Two side plates link the end of a robot's forearm to its wrist joint, and this is one of them. Measure from the wrist pivot, forward and up. The plate lies flat against a machined aluminium block that reaches from -150 to -100 mm and ±33 mm in height. It carries the 16 mm wrist pin at the datum, and the 12 mm rear pin of the wrist actuator at -230, -70 mm. A bush flange of 28 mm diameter runs beside it at the pivot. When the forearm is drawn in, its front collar comes up to -270 mm. The actuator pushes with 2,200 N, shared by both plates. A disruptor shot loads one plate's pivot with 3.6 kN along the barrel, which the wrist tips from 30° down to 60° up. A cable bundle is tied to its outside at -160 mm. Fifty a year are required.

All the loads lie in one plane, so a flat 6 mm plate of 6061 does the job, cut by laser with its pin bores finished to size and its dowel holes reamed together with the block's.

The body is deep, with a 32 mm radius round the pivot that also backs the bush flange. A leg drops from its rear end to the actuator pin and stops at -245 mm, 25 mm short of the collar. In the leg's neck, about 30 mm wide, 1,100 N × 30 mm makes 37 MPa. The shot bears on the pivot bore with 3,600/(16 × 6) = 38 MPa.

Four 6.6 mm holes take screws into the block. Two 8 mm dowel holes midway between them carry the shot, so the plate cannot creep under its screws. A shot with the wrist 60° up sets their size: 3.1 kN then presses down on the pivot, 125 mm ahead of the dowels, and these 390 N m put 8.9 kN on each of the two, 44 mm apart. Half of the 3.6 kN itself comes on top, so the lower one takes 9.9 kN. In a 5 mm dowel that would be 500 MPa of shear, more than plain dowel steel bears, and 9,900/(5 × 6) = 330 MPa on its hole in the plate, where 6061 yields at about 275 MPa. At 8 mm the shear is 197 MPa and the pressure on the hole 206 MPa. The dowels are hardened, 8 × 16 mm, and the block's designer is asked for 8 mm holes that take them 10 mm deep. The body itself, 64 mm deep at the block's front edge, sees 76 MPa. A slanted window 20 mm wide lightens the rear end and leaves at least 9 mm above and below. Two 8 mm holes, 18 mm apart, take the cable tie.

The part in FreeCAD (millimetres):

```python
"""Wrist fork."""

import math
import FreeCAD as App
import Part
from FreeCAD import Vector

SIDES = (-1, 1)
CLEAR = {3: 3.4, 4: 4.5, 5: 5.5, 6: 6.6, 8: 9, 10: 11}
DOWEL_D = 8  # for a shot with the wrist 60° up
PLATE_T = 6
FORK_TIE = (-160, 0)
WRIST_BLOCK = (-150, -100)
FORK_SCREWS = [(a, b) for a in (-140, -110) for b in (-22, 22)]
FORK_DOWELS = [(sum(WRIST_BLOCK) / 2, b) for b in (-22, 22)]
PITCH_LEVER = 70
PITCH_ANCHOR = -230


def holes(d, *points):
    """Through holes along z."""
    return [Part.makeCylinder(d / 2, 400, Vector(x, y, -200)) for x, y in points]


def lobes(*circles):
    """The outline of a belt laid anticlockwise round circles (x, y, r); a negative r is a hollow, 0 a corner."""
    def point(circle, angle):
        x, y, r = circle
        return Vector(x + r * math.cos(angle), y + r * math.sin(angle), 0)

    runs = []
    for (x0, y0, r0), (x1, y1, r1) in zip(circles, circles[1:] + circles[:1]):
        span = math.hypot(x1 - x0, y1 - y0)
        runs.append(math.atan2(y1 - y0, x1 - x0) - math.acos((r0 - r1) / span))
    edges = []
    for i, circle in enumerate(circles):
        before, after = runs[i - 1], runs[i]
        start = point(circle, after)
        end = point(circles[(i + 1) % len(circles)], after)
        if circle[2]:
            if circle[2] > 0:
                sweep = (after - before) % (2 * math.pi)
            else:
                sweep = -((before - after) % (2 * math.pi))
            middle = point(circle, before + sweep / 2)
            edges.append(Part.Arc(point(circle, before), middle, start).toShape())
        edges.append(Part.LineSegment(start, end).toShape())
    return Part.Face(Part.Wire(edges))


def slot(a, b, width):
    return lobes((*a, width / 2), (*b, width / 2))


fork = lobes(
    (0, 0, 32),
    (-148, 26, 6),
    (PITCH_ANCHOR - 5, -8, 10),
    (PITCH_ANCHOR, -PITCH_LEVER, 15),
    (PITCH_ANCHOR + 23, -40, -8),
).extrude(Vector(0, 0, PLATE_T))
cuts = holes(16, (0, 0))
cuts += holes(12, (PITCH_ANCHOR, -PITCH_LEVER))
cuts += holes(CLEAR[6], *FORK_SCREWS)
cuts.append(slot((-218, -15), (-186, -6), 20).extrude(Vector(0, 0, PLATE_T)))  # a window
cuts += holes(DOWEL_D, *FORK_DOWELS)
cuts += holes(8, *[(FORK_TIE[0], FORK_TIE[1] + 9 * s) for s in SIDES])  # for a cable tie

result = fork.cut(cuts)
Part.show(result)
```
